- Joins the plus end of one AA cell to the minus end of the next in a toy's battery bay.
- Datum: midway between the two cell axes, which lie 15 apart; up is toward the bay's roof.
- Bay wall: a slot 27.4 wide and 0.6 deep. Lips lap its front by 0.9 at both sides.
- Roof: underside 7.5 up, 1.5 thick, with a slot of 3.4 x 1.1 above the datum.
- The door's rib ends 5.4 below the axes.
- One cell touches with its 5 mm cap. On the other axis a coil spring, 3.9 inside, is soldered on and must sit central.
- Each cell presses with about 6 N. Current is up to 0.85 A.
- It must stay put when the cells are out.
- 200,000 a year.

Steel strip, 0.4 thick, slides into the 0.6 slot and is stiff enough between the lips. It is stamped in a strip die, which suits 200,000 a year, and nickel-plated so that it takes solder and does not rust against the cells.

The plate is 27.2 wide and 12.5 high, with its upper corners cut back to find the slot. Each cell axis gets the same dimple, 0.7 high and 3.8 across at its foot. One meets the cell's cap; the other fits inside the spring and centres it for soldering.

A tag, 3 wide and 6.5 long, passes through the roof and is bent over by 60°, so the plate cannot drop out with the cells. The 1.6 hole in the tag pilots the strip through the die.

CAD program (OpenSCAD, mm):

```openscad
// Bridge contact.

$fn = 96;
eps = 0.01;

PLAY = 0.1;
CELL_PITCH = 15;
CELL_Z = 22;
BAY_ROOF = 29.5;
CONTACT_T = 0.4;
CONTACT_W = 12.4;
CONTACT_H = 12.5;
CONTACT_TAG = [3, 6.5];  // width and length
DIMPLE = [2.4, 0.7];  // diameter and height
CONTACT_HOLE = 1.6;  // solder and pilot hole
CONTACT_TOP = BAY_ROOF - CELL_Z - PLAY;
TAG_BEND = [CONTACT_TOP + 1.05, 0.4, 60];  // where a tag is bent over the roof, its inner radius and its angle
BRIDGE_PLATE = [CONTACT_W + CELL_PITCH, [-CELL_PITCH / 2, CELL_PITCH / 2]];

function lean(height, draft) = abs(height) * tan(draft);

function flipped(points, side = -1) = [for (p = points) [side * p[0], p[1]]];

function reversed(points) = [for (i = [len(points) - 1 : -1 : 0]) points[i]];

// The symmetric outline of which this is one side.
function whole(half) = concat(half, flipped(reversed(half)));

// A round post of diameter d at its tip.
module post(d, tip, root, draft) {
    translate([0, 0, root])
        cylinder(h = tip - root, r1 = d / 2 + lean(root - tip, draft), r2 = d / 2);
}

TAG_HOLE = [0, CONTACT_TOP + CONTACT_TAG[1] - 1.6];
TAG_ALLOWANCE = TAG_BEND[2] * PI / 180 * (TAG_BEND[1] + CONTACT_T / 2);
TAG_HINGE = [0, TAG_BEND[0], CONTACT_T + TAG_BEND[1]];

// Takes the tag's end from flat to bent
module tag_set() {
    translate(TAG_HINGE)
        rotate([TAG_BEND[2], 0, 0])
            translate([0, -TAG_HINGE[1] - TAG_ALLOWANCE, -TAG_HINGE[2]])
                children();
}

function contact_outline(width) =
    let (top = CONTACT_TOP, w = width / 2 - PLAY)
    whole([[w, top - CONTACT_H], [w, top - 1.5], [w - 0.5, top]]);

// One face of the tag, seen from the side: flat, round the hinge at radius r, then straight to the tip
function tag_face(r) =
    let (
        hinge = [TAG_HINGE[1], TAG_HINGE[2]],
        angle = TAG_BEND[2],
        steps = ceil($fn * angle / 360),
        end = CONTACT_TOP + CONTACT_TAG[1] - TAG_BEND[0] - TAG_ALLOWANCE
    )
    concat(
        [[CONTACT_TOP - 1, hinge[1] - r]],
        [for (i = [0 : steps]) let (a = angle * i / steps - 90) hinge + r * [cos(a), sin(a)]],
        [hinge + r * [sin(angle), -cos(angle)] + end * [cos(angle), sin(angle)]]
    );

module contact_tag() {
    difference() {
        rotate([90, 0, 90])
            linear_extrude(CONTACT_TAG[0], center = true)
                polygon(concat(tag_face(TAG_BEND[1] + CONTACT_T), reversed(tag_face(TAG_BEND[1]))));
        tag_set()
            translate([TAG_HOLE[0], TAG_HOLE[1], -eps])
                cylinder(h = CONTACT_T + 2 * eps, d = CONTACT_HOLE);
    }
}

// As fitted: its tag has passed the bay's roof, and is bent over it.
// Its back is at z = 0 and the cell's axis at y = 0. A dimple meets a cell's cap, or centres a spring
module contact_plate(width, dimples) {
    d = DIMPLE[0];
    h = DIMPLE[1];
    difference() {
        union() {
            linear_extrude(CONTACT_T)
                polygon(contact_outline(width));
            contact_tag();
            // rooted in the sheet, within the dimple's flank
            for (x = dimples)
                translate([x, 0, 0]) {
                    post(d, CONTACT_T + h, CONTACT_T, 45);
                    translate([0, 0, CONTACT_T / 2])
                        cylinder(h = CONTACT_T / 2 + eps, r = d / 2 + lean(h, 45) - eps);
                }
        }
        for (x = dimples)
            translate([x, 0, 0])
                post(d, h, -eps, 45);
    }
}

contact_plate(BRIDGE_PLATE[0], BRIDGE_PLATE[1]);
```
